- Joins a robot arm's third joint to its forearm tube through a right angle, with the wires inside.
- Datum: the joint's axis, and the shoulder of its output flange.
- Joint side: 116 round; spigot 14 long, 96 h6 for 9 mm from the shoulder and 93.9 from there to its tip, with an O-ring of 1.5 mm cord in a groove 91.7 across its floor, 10.8 to 12.8 from the shoulder; sixteen radial M4 threads 5.5 from the shoulder, a 3 mm pin 2.6 from it, midway between two threads. M4 × 12 screws. A rubber band, 12 wide, covers the seam.
- Forearm side: tube axis 58 mm from the shoulder, square to the joint's axis. The tube starts 71 from that axis: 76 outside, but 73 for its first 7.5 mm, under a rubber band of its own; 69 bore for 31 mm, with a 3.04 wide slot 4.5 long for a clocking pin.
- Load: 204 N m peak from the joint, all of it into the tube.
- In plain view beside people; coolant mist.
- The builder has a light-alloy foundry. 500 a year.

A hollow bend that shrinks from 116 to 76 mm can't be turned, and milling its inside from solid is out of reach of a straight cutter. I cast it in A356 in a gravity die round a sand core, then machine both ends and polish the skin.

The wall follows the work: 12.5 mm at the collar, where the socket and screw pockets are cut, 4.6 mm at the thinnest round the bend, and 10 mm at the forearm end, where the spigot is turned down. The collar takes the joint's spigot in a 96 H6 bore, with sixteen pockets under the band.

The tube is bonded over a spigot 30 mm long and 68.9 across. At the full peak its root sees 204,000 × 34.45 / 644,000 = 11 MPa, and the glue 204,000 / (π × 34.45² × 30) = 1.8 MPa in shear. A pressed pin sets the tube's angle while the glue cures.

CAD program (FreeCAD, mm):

```python
"""Elbow. The forearm's root carries all of J3's torque: the tube is bonded over a long spigot of the casting.
The joint's axis is x, and the shoulder of its output flange lies at x = -12; x = 0 is the far edge of the band. The forearm points to +z."""

import math
import FreeCAD as App
import Part
from FreeCAD import Vector

FOREARM_BACK = 126.5  # the forearm steps back this far from the upper tube


class LARGE:
    r, seam_z, branch, collar, band = 58, -68.5, 65, 77, 2
    spigot_r, spigot, fit, seam_screws, screw, seam_screw_at = 48, 14, 9, 16, 4, 5.5  # seam under the band


METRIC = {2.5: (0.45, 2.05, 2.9, 4.5, 2, 5), 3: (0.5, 2.5, 3.4, 5.5, 2.5, 5.8), 4: (0.7, 3.3, 4.5, 7, 3, 7.5), 6: (1, 5, 6.6, 10, 5, 11), 8: (1, 7, 9, 13, 6, 15)}
LEAD_IN = 0.5  # chamfer of spigots and seats
PIN_PRESS = 0.01
BOND = 0.025  # half the thickness of the glue between spigot and tube
PIN_D = 3
PIN_LENGTH = 6
PIN_AT = 2.6
PIN_SLOT, PIN_SLOT_DEEP = 3.04, 4.5
POCKET_R = 2.5  # corner of the flat-floored pocket that each of a seam's screws sits in
TIP_STEP, RAMP, RAMP_ANGLE = 1, 0.7, 30  # the seam's O-ring sits on the spigot's thinner tip, passes the screw holes untouched and is squeezed by a ramp
s = LARGE
s.band_wide = s.collar - s.branch
s.tip_r = s.spigot_r - TIP_STEP
s.head_r = s.r - s.band - s.screw - 0.2  # where the heads of a seam's screws bear
s.pocket_wide, s.pocket_deep = METRIC[s.screw][5] + 2 * POCKET_R, s.seam_screw_at + METRIC[s.screw][5] / 2
s.seam_angles = [(k + 0.5) * 360 / s.seam_screws for k in range(s.seam_screws)]
FORE_R = 38
FORE_LAP = 30
TUBE_WALL, TUBE_SEAT = 4, 0.5  # wall, and what the bonded seats take off it
TUBE_PIN_PROUD = 1.2
ELBOW_X = FOREARM_BACK + LARGE.seam_z - LARGE.band_wide  # the forearm's axis, from the edge of J3's band
ELBOW_Z = 71  # from J3's axis to the forearm's band
ELBOW = [((0, -58), (0, 58), 12.5), ((17.5, -56.7), (1.7, 58.2), 11), ((34.3, -51.6), (3.4, 58.8), 8), ((49.3, -42.5), (4.9, 59.7), 6), ((61.7, -30), (6.2, 60.9), 5),
         ((71, -15.1), (7.1, 62.4), 5), ((77.5, 1.2), (7.7, 64), 5), ((81.6, 18.3), (8, 65.7), 5), ((83.6, 35.8), (8, 67.5), 6), ((84, 53.4), (8, 69.2), 7.5), ((84, 71), (8, 71), 10)]
ELBOW_LARGE_PORT = App.Placement(Vector(-LARGE.band_wide, 0, 0), App.Rotation(Vector(0, 0, -1), Vector(0, -1, 0), Vector(-1, 0, 0), "ZXY"))
ELBOW_SHOULDER = Vector(ELBOW_X, 0, ELBOW_Z)  # the forearm tube stands on it
X = Vector(1, 0, 0)
Z = Vector(0, 0, 1)


def spline(points, ways):
    """Smooth cubic curve through the points, one unit of parameter apart, with the given derivatives at its ends."""
    last = len(points) - 1
    poles = [points[0], points[0] + ways[0] * (1 / 3), *points[1:-1], points[-1] - ways[1] * (1 / 3), points[-1]]
    for _ in range(40):  # settles the poles until the curve passes through every point
        for i in range(1, last):
            before = 1 / 4 if i == 1 else 1 / 6
            after = 1 / 4 if i == last - 1 else 1 / 6
            poles[i + 1] = (points[i] - poles[i] * before - poles[i + 2] * after) * (1 / (1 - before - after))
    curve = Part.BSplineCurve()
    curve.buildFromPolesMultsKnots(poles, [4] + [1] * (last - 1) + [4], [float(k) for k in range(last + 1)], False, 3)
    return curve.toShape()


def hoop(one, other, half):
    """An elliptic section through two points (x, z), square to the plane that they lie in, as two halves."""
    a, b = Vector(one[0], 0, one[1]), Vector(other[0], 0, other[1])
    middle, long, step = (a + b) * 0.5, (a - b) * 0.5, math.pi / 12
    across = Vector(0, half, 0)
    halves = []
    for side in (1, -1):
        points = [middle + (long * math.cos(k * step) + across * math.sin(k * step)) * side for k in range(13)]
        ways = [(across * way - long * 0.002) * (side * step) for way in (1, -1)]
        halves.append(spline(points, ways))
    return Part.Wire(halves)


def ramp_z(s):
    """Where the ramp in a collar's socket begins and ends."""
    return -s.fit - 0.2, -s.fit - 0.2 - RAMP / math.tan(math.radians(RAMP_ANGLE))


def collar_cuts(s):
    """What is cut for a seam's collar, whose end lies on z = 0: stepped socket, a pocket and a hole for each screw, and the pin's slot.
    The screws pull the collar onto its close spigot, and friction carries the seam's load."""
    (ledge, throat), floor = ramp_z(s), -s.spigot - 0.5
    corners = [(0, 1), (s.spigot_r + LEAD_IN + 1, 1), (s.spigot_r, -LEAD_IN), (s.spigot_r, ledge), (s.tip_r + RAMP, ledge), (s.tip_r, throat), (s.tip_r, floor), (0, floor), (0, 1)]
    socket = Part.Face(Part.makePolygon([Vector(r, 0, z) for r, z in corners])).revolve(Vector(0, 0, 0), Z, 360)

    pocket = Part.makeBox(4 * POCKET_R, s.pocket_wide, s.pocket_deep + 1, Vector(s.head_r, -s.pocket_wide / 2, -s.pocket_deep))
    inner = [e for e in pocket.Edges if abs(e.CenterOfMass.x - s.head_r) < 0.01 and abs(e.CenterOfMass.y) > 1]
    pocket = pocket.makeFillet(POCKET_R, inner)
    hole = Part.makeCylinder(METRIC[s.screw][2] / 2, s.head_r - s.spigot_r + 2, Vector(s.spigot_r - 1, 0, -s.seam_screw_at), X)
    slot = Part.makeBox(s.r - s.spigot_r + 1, PIN_SLOT, PIN_SLOT_DEEP + 1, Vector(s.spigot_r - 1, -PIN_SLOT / 2, -PIN_SLOT_DEEP))

    tools = [slot]
    for angle in s.seam_angles:
        tools.append(pocket.rotated(Vector(0, 0, 0), Z, angle))
        tools.append(hole.rotated(Vector(0, 0, 0), Z, angle))
    return socket.multiFuse(tools)


def bond_r(r):
    """Radius of what is bonded into a tube."""
    return r - TUBE_WALL + TUBE_SEAT - 2 * BOND


def elbow_sections(hollow):
    """Round sections through the elbow's outer and inner points; those of the room lie a wall further in."""
    sections = []
    for outer, inner, wall in ELBOW:
        a, b = Vector(outer[0], outer[1], 0), Vector(inner[0], inner[1], 0)
        depth = wall if hollow else 0
        half = (b - a).Length / 2 - depth
        inward = (b - a).normalize() * depth
        sections.append(hoop(a + inward, b - inward, half))
    return sections


def elbow_loft(hollow=False):
    """The bend of the elbow as a solid, or the room inside it."""
    return Part.makeLoft(elbow_sections(hollow), True, False, False, 8)


seat = bond_r(FORE_R)

# bend, with the collar's band seat and the bonded spigot
collar = Part.makeCylinder(LARGE.r - LARGE.band, LARGE.band_wide, Vector(0, 0, 0), Vector(-1, 0, 0))
spigot = Part.makeCylinder(seat, FORE_LAP, ELBOW_SHOULDER, Z)
spigot = spigot.makeChamfer(LEAD_IN, [e for e in spigot.Edges if e.CenterOfMass.z > ELBOW_Z + FORE_LAP - 0.1])
part = elbow_loft().fuse(collar).fuse(spigot)

# room
bore = Part.makeCylinder(FORE_R - ELBOW[-1][2] - 0.3, FORE_LAP + 1, ELBOW_SHOULDER, Z)
part = part.cut(elbow_loft(hollow=True).fuse(bore))

part = part.cut(collar_cuts(LARGE).transformed(ELBOW_LARGE_PORT.toMatrix()))

# a reamed hole for the pressed clocking pin
deep = PIN_LENGTH - TUBE_PIN_PROUD
pin_hole = Part.makeCylinder(PIN_D / 2 - PIN_PRESS, deep + 1, ELBOW_SHOULDER + Vector(seat - deep, 0, PIN_AT), X)
part = part.cut(pin_hole)

result = part.removeSplitter()
Part.show(result)
```
